Where the lead leaves a hand-sized servo, something has to close the opening and keep a tug on the lead from reaching the solder joints.

The lead is a flat PVC ribbon of three cores, each 1.5 mm across, so 4.5 x 1.5 mm overall. It leaves square to the wall. The wall is 1.75 mm thick in one case half and 1.9 mm in the other, with a slot of 6.1 x 3.1 mm with round ends. The case's seam runs along the middle of the slot, so the part can be laid in before the case closes. Inside, two screw columns stand 10.8 mm apart, one on each side of the slot.

Users bend the lead in every direction, indoors. Dust should stay out; there is no water rating. The leads come in ready-made, 50,000 a year.

I mould the grommet straight onto the lead in TPU, which bonds to the PVC. A separate sleeve could slide along the ribbon and would take no pull.

The neck is 6.3 x 3.3 mm, 0.2 more than the slot each way, so the two case halves squeeze it and close the gap. It leaves 0.9 mm of TPU round the cores.

Inside the wall is a flange of 8.1 x 5.1 mm, 1.3 thick. It overlaps the slot by 1 mm all round and bears on the wall when someone tugs the lead. It fits easily between the screw columns.

Outside, a collar of 6.7 x 4.0 mm runs 2.5 mm along the lead. It covers the slot's edge and keeps the bend away from it, and its end is rounded by 0.5 mm. Between flange and collar there is 2.0 mm for a wall of 1.9 mm at most, so the grommet drops in without a fight.

The part in build123d (millimetres):

```python
"""Grommet. Its origin lies on the case's outer face, and z points out along the lead."""

from build123d import *

WALL = 1.75
CORE_D = 1.5
GROMMET_COLLAR = (6.7, 4.0)
RIBBON_WEB = 0.8
GROMMET_NECK = (6.3, 3.3)
GROMMET_FLANGE = (8.1, 5.1)
GROMMET_OUT = 2.5
GROMMET_IN = 1.3


def level(z):
    return Plane.XY.offset(z)


def ribbon_section():
    with BuildSketch(mode=Mode.PRIVATE) as ribbon:
        Rectangle(2 * CORE_D, RIBBON_WEB)
        with GridLocations(CORE_D, 0, 3, 1):
            Circle(CORE_D / 2)
    return ribbon.sketch


steps = ((GROMMET_FLANGE, -WALL - 0.1 - GROMMET_IN, GROMMET_IN), (GROMMET_NECK, -WALL - 0.1, WALL + 0.25), (GROMMET_COLLAR, 0.15, GROMMET_OUT))
with BuildPart() as grommet:
    for size, z, length in steps:
        with BuildSketch(level(z)):
            SlotOverall(*size)
        extrude(amount=length)
    fillet(grommet.edges().group_by(Axis.Z)[-1], 0.5)
    extrude(ribbon_section(), 2 * GROMMET_OUT, both=True, mode=Mode.SUBTRACT)

result = grommet.part
```
